Between a wrist joint's housing and its cover there is a gap to seal to IP54 against oil mist and cleaning spray. The housing is a tube, 81 mm outside and 74 mm inside, cut off at 9° to square. Three 8 mm nut driver reliefs, centred at radius 34 mm, nick the inner edge of that end face out to radius 38. The cover's edge is parallel to the face, 2.5 mm thick, and lies up to 0.6 mm inside the housing's outer surface. Three posts stop the cover 2 mm from the housing, and its M2.5 screws and plastic wall should not be strained. The joint is opened for repair, and the seal must survive that. Nothing may stand out past the housing. Quantity: 600 a year.

The gap is fixed at 2 mm by the posts, so the seal has to be soft and thicker than the gap. I take closed-cell nitrile foam (NBR/PVC) in a soft grade, 3 mm thick. It is squeezed by a third, enough to follow a moulded edge without bending the cover, and it springs back after opening. Nitrile foam withstands both the oil mist and the cleaning spray. EPDM foam withstands the spray too, but oil swells and softens it, so it would miss the need for oil mist.

A round tube cut at 9° ends in an ellipse. The ring is therefore 81.6 x 80.6 mm outside and 74.9 x 74 mm inside, which keeps it 0.2 mm back from the housing's surface all round. A circular ring would fall short of the edge on the long axis.

It is about 3.3 mm wide. At the three reliefs the housing still backs its outer 2.3 mm. A flat ring like this is cut from sheet with a plain knife die.

The model, in FreeCAD:

```python
"""Small gasket."""

import math

import FreeCAD as App
import Part
from FreeCAD import Vector

radius = 40.5
rear_bore = 74
SEAM_TILT = 9  # the lid's seam rises toward the port
GASKET = 3  # closed-cell nitrile foam (NBR/PVC), for oil mist


def gasket_radii():
    """Half axes of the gasket's outer and inner edge."""
    return [(r / math.cos(math.radians(SEAM_TILT)), r) for r in (radius - 0.2, rear_bore / 2)]


def elliptic_disc(major, minor):
    edge = Part.Ellipse(Vector(0, 0, 0), major, minor).toShape()
    return Part.Face(Part.Wire([edge])).extrude(Vector(0, 0, GASKET))


outer, inner = gasket_radii()
result = elliptic_disc(*outer).cut(elliptic_disc(*inner))
Part.show(result)
```
